Needed: a holder for the side roller that keeps a lifting frame centred between two rails. It stands on the frame's side wall, which is the datum.

- Roller: 47 mm across, 24 wide, axis horizontal, parallel to the wall and 89.5 mm from it.
- Its stud has an eccentric collar, 24 mm across and 18 long, that must turn for setting and then be locked by an M20 x 1.5 nut. The stud ends 40.5 mm behind the roller.
- The roller's middle runs 13 mm in front of the holder.
- The rail's face is 113 mm from the wall.
- The rail pushes the roller toward the wall with up to 2.5 kN.
- Dust and weld spatter; 80 a year.

The push runs straight back into the wall, so a short plate on edge is enough. It is S235, laser-cut, 60 mm high and 25 mm thick, with its root welded to the wall. The thickness comes from the collar: at 18 mm long it ends inside the plate, so the nut clamps on the lug and locks the setting. The nut still has full thread.

The roller overhangs the plate's middle by 25.5 mm, which bends it with 64 N m. Beside the 24 mm bore 36 mm of height is left, so the stress is about 17 MPa. The outer end stops 19 mm past the roller's axis, 4.5 mm short of the rail, and its corners are rounded to 6 mm. The bore is drilled in a jig and reamed to 24 H7, so that the collar turns without shake, and has a lead-in for the collar.

CAD program (FreeCAD, mm):

```python
"""Roller lug.

The origin lies on the roller's axis, in the face toward the roller. x runs toward the roller, y from the wall (at y = -89.5) to the rail, z up.
"""

import FreeCAD as App
import Part
from FreeCAD import Vector

X = Vector(1, 0, 0)
COLUMN_Y = 500
COLUMN_D = 80
GUIDE_T = 50
GUIDE_Y = COLUMN_Y - COLUMN_D / 2 - GUIDE_T  # the face that the side rollers run on
SIDE_ROLLER, SIDE_COLLAR = (47, 24, 20, 40.5), (24, 18)  # cam follower KRE47: across, wide, stud, stud length; its eccentric collar
LUG_T, LUG_H = 25, 60
STAY_Y = 297


def seats(shape, d, depth, way, mouths, sink=None):
    """Holes with a lead-in chamfer, or with a countersink so wide."""
    rim = (sink or d + 1) / 2
    for mouth in mouths:
        shape = shape.cut(Part.makeCylinder(d / 2, depth, mouth, way))
        shape = shape.cut(Part.makeCone(rim, d / 2 - 0.2, rim - d / 2 + 0.2, mouth, way))
    return shape


root = STAY_Y - GUIDE_Y + SIDE_ROLLER[0] / 2
part = Part.makeBox(LUG_T, 19 - root, LUG_H, Vector(-LUG_T, root, -LUG_H / 2))
corners = [e for e in part.Edges if e.CenterOfMass.y > 19 - 0.01 and abs(e.CenterOfMass.z) > LUG_H / 2 - 0.01]
part = part.makeFillet(6, corners)
part = seats(part, SIDE_COLLAR[0], LUG_T, -X, [Vector(0, 0, 0)])

result = part
Part.show(result)
```
